A 5 mm wire rope drops from a jib's sheave through a steel plate to the load. Operators pull loads aside, and then the rope would saw on the plate. Please design the guide that sits in the plate's hole.

Datum: the rope's line when plumb, z = 0 at the plate's underside.
- The plate is 6.35 mm thick, its hole 34.92 mm.
- The rope leaves the sheave at z = 61. The sheave's rim turns close above, so stay below z = 13.
- Screw heads under the plate begin 25 mm from the rope.
- The rope's end eye, 26 mm across, must pass through when a rope is changed.

In normal work the rope leans up to 9° and should run free. Past that the guide takes about 300 N sideways, now and then, with the rope moving. It must not fall out or be pushed up, and must be replaceable on site. 200 a year, dusty halls.

The guide should wear before the rope does, so it is acetal, turned from rod.

The 28 mm bore lets the 26 mm eye through. It also keeps normal work free of contact: the rope has 11.5 mm of side room at 61 mm below the sheave, so it touches only from about 10°. Below the plate the bore opens in a bell mouth of 20 mm radius over 14 mm, which guides the rope to a lean of 44° before it could meet an edge.

A 44 mm flange lies against the underside and stops the guide from being pushed up; it stays inside the screw heads. The 35 mm spigot presses lightly into the hole and ends at z = 11, under the sheave. A standard 35 mm circlip in a groove above the plate keeps the guide from dropping, and comes off with pliers.

The part in build123d (millimetres):

```python
"""Rope bush."""

from build123d import *

T6 = 6.35
CIRCLIP_PLAY = 0.5
BUSH_D, BUSH_L, BUSH_SPIGOT, BUSH_BORE, BUSH_TOP, BELL_R = 44, 14, 35, 28, 11, 20


def half_section(*points):
    """Corners (diameter, z) of a turned piece as (radius, z); a third number is that corner's chamfer."""
    spots, out = [Vector(p[0] / 2, p[1]) for p in points], []
    for k, p in enumerate(points):
        near = [spots[k - 1], spots[(k + 1) % len(spots)]] if len(p) > 2 else []
        out += [spots[k] + (n - spots[k]).normalized() * p[2] for n in near] or [spots[k]]
    return [(p.X, p.Y) for p in out]


def profile(points, plane=Plane.XZ):
    with BuildSketch(plane) as sketch:
        Polygon(*points, align=None)
    return sketch.sketch


def groove(d, z0, z1):
    return profile(half_section((d, z0), (d + 10, z0), (d + 10, z1), (d, z1)))


ROPE_BUSH = half_section((BUSH_BORE, -BUSH_L), (BUSH_D, -BUSH_L, 0.5), (BUSH_D, 0), (BUSH_SPIGOT, 0), (BUSH_SPIGOT, BUSH_TOP, 0.5), (BUSH_BORE, BUSH_TOP))
BUSH_GROOVE = (33, T6 + CIRCLIP_PLAY, T6 + CIRCLIP_PLAY + 1.6)  # DIN 471, for a shaft of 35

with BuildPart() as bush:
    revolve(profile(ROPE_BUSH), Axis.Z)
    with BuildSketch(Plane.XZ):
        Rectangle(BUSH_D / 2, BUSH_L, align=(Align.MIN, Align.MAX))
        with Locations((BUSH_BORE / 2 + BELL_R, 0)):
            Circle(BELL_R, mode=Mode.SUBTRACT)
    revolve(axis=Axis.Z, mode=Mode.SUBTRACT)
    revolve(groove(*BUSH_GROOVE), Axis.Z, mode=Mode.SUBTRACT)

result = bush.part
```
